- Function: holds one end of a toothed drive belt against the flat underside of a carriage keel.
- Datum: that underside, z = 0, downward positive; x across the belt, y along it.
- Belt: AT10, 32 wide, 10 mm pitch. Its 2 mm back lies on the keel. Its teeth point down, 2.5 deep and 5 wide at the tip, with 25° flanks.
- Keel: four M5 screws come down through it at x ±26, y ±30.
- Pull: up to 1080 N of drive force along y, plus the belt's pretension.
- Room: the beam's top wall passes at z 9.35 while the carriage runs at 1 m/s.
- The belt must come out again for replacement.
- Needed: 1000 a year.

Squeezing alone could let the belt creep, so the teeth take the pull. Ten gaps in the AT10 form share the 1080 N of drive force, or 108 N a tooth, with the pretension on top.

The piece is milled from 6061-T6, 64 × 100 mm and 7.5 thick, which leaves 1.85 mm above the beam. A channel 39 wide and 2 deep takes the belt's back. The lands beside it seat hard on the keel, so tightening the screws does not crush the belt. The gaps are 2.6 deep and leave the teeth 0.1.

Each gap has a 5 mm floor, 25° flanks and rounded ends, and is longer than the belt is wide, so a tapered cutter can run out beside the belt. The M5 threads go right through the lands, so no nuts are needed in the narrow space below.

CAD program (FreeCAD, mm):

```python
"""Belt clamp. Its two lands are screwed hard against the keel. The gaps between them have the AT10 tooth's form, so that ten flanks share the belt's pull.

Here z points up and z = 0 is the root of the belt's teeth, so the keel's underside lies at z = 2."""

import math

import FreeCAD as App
import Part
from FreeCAD import Vector


class BELT:  # AT10
    width, back, pitch, tooth, tip, flank = 32, 2, 10, 2.5, 5, 25


class BELT_CLAMP:
    width, teeth, thick, channel, play, holes = 64, 10, 5.5, 39, 0.1, (52, 60)


def pair(span, middle=0):
    return middle - span / 2, middle + span / 2


def oblong(length, width, radius, z):
    """A wire round the z axis with rounded corners."""
    x, y = length / 2 - radius, width / 2 - radius
    arcs = []
    for u, v, start in [(x, y, 0), (-x, y, 90), (-x, -y, 180), (x, -y, 270)]:
        angles = [math.radians(start + turn) for turn in (0, 45, 90)]
        arcs.append(Part.Arc(*[Vector(u + radius * math.cos(a), v + radius * math.sin(a), z) for a in angles]))
    edges = []
    for arc, following in zip(arcs, arcs[1:] + arcs[:1]):
        edges += [arc.toShape(), Part.LineSegment(arc.EndPoint, following.StartPoint).toShape()]
    return Part.Wire(edges)


BELT_CLAMP_SPOTS = [(x, y) for x in pair(BELT_CLAMP.holes[0]) for y in pair(BELT_CLAMP.holes[1])]
SCREW = 5
CLAMP_LENGTH, GAP_DEPTH = BELT_CLAMP.teeth * BELT.pitch, BELT.tooth + BELT_CLAMP.play


class GAP_FLOOR:
    length, width, corner = BELT.width + 4, BELT.tip, 2


height = BELT_CLAMP.thick + BELT.back
edge = oblong(BELT_CLAMP.width, CLAMP_LENGTH, 3, -BELT_CLAMP.thick)
clamp = Part.Face(edge).extrude(Vector(0, 0, height))

channel_length = CLAMP_LENGTH + 20
channel = Part.makeBox(BELT_CLAMP.channel, channel_length, BELT.back + 1, Vector(-BELT_CLAMP.channel / 2, -channel_length / 2, 0))
clamp = clamp.cut(channel)

spread = GAP_DEPTH * math.tan(math.radians(BELT.flank))
gap_floor = oblong(GAP_FLOOR.length, GAP_FLOOR.width, GAP_FLOOR.corner, -GAP_DEPTH)
gap_mouth = oblong(GAP_FLOOR.length + 2 * spread, GAP_FLOOR.width + 2 * spread, GAP_FLOOR.corner + spread, 0)
gap = Part.makeLoft([gap_floor, gap_mouth], True, True)
for i in range(BELT_CLAMP.teeth):
    y = (i - (BELT_CLAMP.teeth - 1) / 2) * BELT.pitch
    clamp = clamp.cut(gap.translated(Vector(0, y, 0)))

for x, y in BELT_CLAMP_SPOTS:
    clamp = clamp.cut(Part.makeCylinder(SCREW / 2, height + 2, Vector(x, y, -BELT_CLAMP.thick - 1)))

result = clamp
Part.show(result)
```
